- A matt cheek piece on the left of a robot's head. It continues the visor backward and covers an opening in the head's side.
- Datum: heights from the floor, distances forward of the head's parting plane, in mm.
- Head surface: superellipses. Half-width, depth forward and exponent are 104, 162, 2.5 at 1,485 high; 107, 154, 2.6 at 1,525; 102, 138, 2.6 at 1,565. From the parting plane forward the surface draws in from these by 2 degrees of draft, about 3 at 86 forward.
- Visor: 2 thick on 0.16 tape. Its rear edge is upright, 86.8 forward, from 1,474 to 1,588.
- Opening: round at the rear, radius 26 about a point 34 forward and 1,512 high, widening to 100 high near the visor and running on forward behind it. Inside are the eyes' circuit boards and leads, 12 V.
- Indoors, wiped; no load but a finger's push.
- 300 a year.

It has to lie on a doubly curved head and end flush with the visor. Printing it in PA12 powder gives that curve without a tool for a small piece at 300 a year, and the grain under dark paint suits a matt face.

The wall is 2 mm, lifted 0.16 mm for the same tape, so its surface runs on from the visor's. The front edge stops at 86 mm, which leaves an even 0.8 mm seam.

The outline follows the opening 7 mm outside it above, below and behind, and that border is where the tape holds; the front edge bridges the opening. It is 114 mm high at the visor, as the visor is, and tapers to a round end of 33 mm radius, 1 mm forward of the parting plane. The cheek has no opening of its own. An oval 36 mm high and 20 mm long, 68 mm forward at 1,524 high, would lie wholly over the head's opening with nothing to close it, and would let water from wiping and a finger through to the eyes' boards and leads.

CAD program (build123d, mm):

```python
"""Left temple. X is the height from the floor, Y runs forward from the parting plane, Z from the head's middle out to its left."""

import math
from bisect import bisect
from functools import cache
from itertools import accumulate
from build123d import *

DRAFT = 2
GLUE = 0.16
VISOR_WALL = 2
NECK_Z = 1378
HEIGHT = 1630
NECK = (56, 81, 37, 2, 2)
HEAD = [*((z, *NECK) for z in (1366, NECK_Z, 1384, 1388)), (1400, 64, 106, 45, 2.05, 2), (1420, 78, 132, 62, 2.15, 2), (1450, 94, 152, 84, 2.3, 2), (1485, 104, 162, 97, 2.5, 2),
        (1525, 107, 154, 99, 2.6, 2), (1565, 102, 138, 85, 2.6, 2), (1595, 86, 116, 61, 2.45, 2), (1615, 61, 88, 39, 2.2, 2), (1626, 35, 56, 21, 2, 2), (HEIGHT, 14, 28, 9, 2, 2)]
VISOR_Z = (1474, 1588)
VISOR_TIP_Z = 1512
VISOR_TIP_R = 33
VISOR_KNEE = 86


def blend(rows):
    """A function of the run along the rows that passes through them and never overshoots, and the run at each row."""
    steps = [math.hypot(b[0] - a[0], max(abs(b[1] - a[1]), abs(b[2] - a[2]))) for a, b in zip(rows, rows[1:])]
    rates = [[(v - u) / h for u, v in zip(a, b)] for a, b, h in zip(rows, rows[1:], steps)]
    slopes = [rates[0], *([2 * p * q / (p + q) if p * q > 0 else 0 for p, q in zip(a, b)] for a, b in zip(rates, rates[1:])), rates[-1]]
    runs = [0, *accumulate(steps)]

    def row(s):
        k = min(max(bisect(runs, s) - 1, 0), len(steps) - 1)
        t, h = (s - runs[k]) / steps[k], steps[k]
        return [(1 + 2 * t) * (1 - t) ** 2 * a + t * (1 - t) ** 2 * h * p + t * t * (3 - 2 * t) * b + t * t * (t - 1) * h * q for a, b, p, q in zip(rows[k], rows[k + 1], slopes[k], slopes[k + 1])]
    return row, runs


def half(table, side):
    """Rows (station, half width, depth, fullness) of a table's first (0) or second (1) half."""
    return tuple((r[0], r[1], r[2 + side], r[4 + side]) for r in table)


def rim_point(row, turn):
    """A point of a section across X, from +Y (turn 0) over +Z to -Y (turn 180)."""
    x, wide, deep, n = row
    c, s = math.cos(math.radians(turn)), math.sin(math.radians(turn))
    r = (abs(c) ** n + abs(s) ** n) ** (-1 / n)
    return Vector(x, wide * r * c, deep * r * s)


def skin_point(row, run, turn, out=0):
    """The point so far outside the skin, with draft toward Z, and the skin's normal there."""
    along = rim_point(row(run + 1), turn) - rim_point(row(run - 1), turn)
    across = rim_point(row(run), turn + 0.5) - rim_point(row(run), turn - 0.5)
    point, normal = rim_point(row(run), turn), across.cross(along).normalized()
    return point + normal * out - Vector(normal.X, normal.Y) * (point.Z * math.tan(math.radians(DRAFT))), normal


@cache
def skin(rows, out=0.0):
    """One half as a solid along X, half a bond line above Z = 0, grown by out."""
    row, runs = blend(rows)
    stations = [a + (b - a) * k / n for a, b in zip(runs, runs[1:]) for n in [max(2, min(round((b - a) / 14), 3))] for k in range(n)] + [runs[-1]]
    sections = []
    for run in stations:
        points = [skin_point(row, run, turn, out)[0] for turn in (*range(0, 181, 9), 0.18, 179.82)]
        if run in (stations[0], stations[-1]):  # flat ends; the small ones, which close a shell, have draft
            closes = (-1 if run == stations[0] else 1) * (row(run)[1] < 20)
            points = [Vector(row(run)[0] + closes * (out - math.tan(math.radians(DRAFT)) * p.Z), p.Y, p.Z) for p in points]
        slopes = [(points[21] - points[0]) * 1000, (points[20] - points[22]) * 1000]
        points = [p + Vector(0, 0, GLUE / 2) for p in points[:21]]
        sections.append(Wire([Edge.make_spline(points, slopes, parameters=[k / 20 for k in range(21)], scale=False)]))
    surface = Shell.make_loft(sections[::-1] if rows[0][1:] == rows[1][1:] else sections).face()  # from the curved end
    rims, arches = surface.edges().sort_by(Axis.Z)[:2], surface.edges().sort_by(Axis.Z)[2:]
    chords = [Edge.make_line(arch @ 0, arch @ 1) for arch in arches]
    return Solid(Shell([surface, Face(Wire([*rims, *chords])), *(Face(Wire(pair)) for pair in zip(arches, chords))])).fix()


HEAD_FRONT = half(HEAD, 0)


def visor_outline():
    """Seen from the side: X is the height, Y forward."""
    tip = Vector(VISOR_TIP_Z, VISOR_TIP_R + 1)
    knees = [Vector(z, VISOR_KNEE) for z in VISOR_Z]
    touch = [tip + (k - tip).normalized().rotate(Axis.Z, s * math.degrees(math.acos(VISOR_TIP_R / (k - tip).length))) * VISOR_TIP_R for k, s in zip(knees, (1, -1))]
    with BuildSketch() as outline:
        with BuildLine():
            Polyline(touch[1], knees[1], (VISOR_Z[1], 200), (VISOR_Z[0], 200), knees[0], touch[0])
            ThreePointArc(touch[0], tip - Vector(0, VISOR_TIP_R), touch[1])
        make_face()
    return outline.sketch


def temple_outline():
    return visor_outline() & Rectangle(4 * HEIGHT, 2 * VISOR_KNEE)


left = True

outline, (outer, inner) = temple_outline(), (skin(HEAD_FRONT, out).rotate(Axis.X, -90) for out in (GLUE + VISOR_WALL, GLUE))
with BuildPart() as cheek:
    extrude(outline, amount=150, dir=(0, 0, 1))
    add(outer, mode=Mode.INTERSECT)
    add(inner, mode=Mode.SUBTRACT)
    if not left:
        mirror(about=Plane.XZ, mode=Mode.REPLACE)

result = cheek.part
```
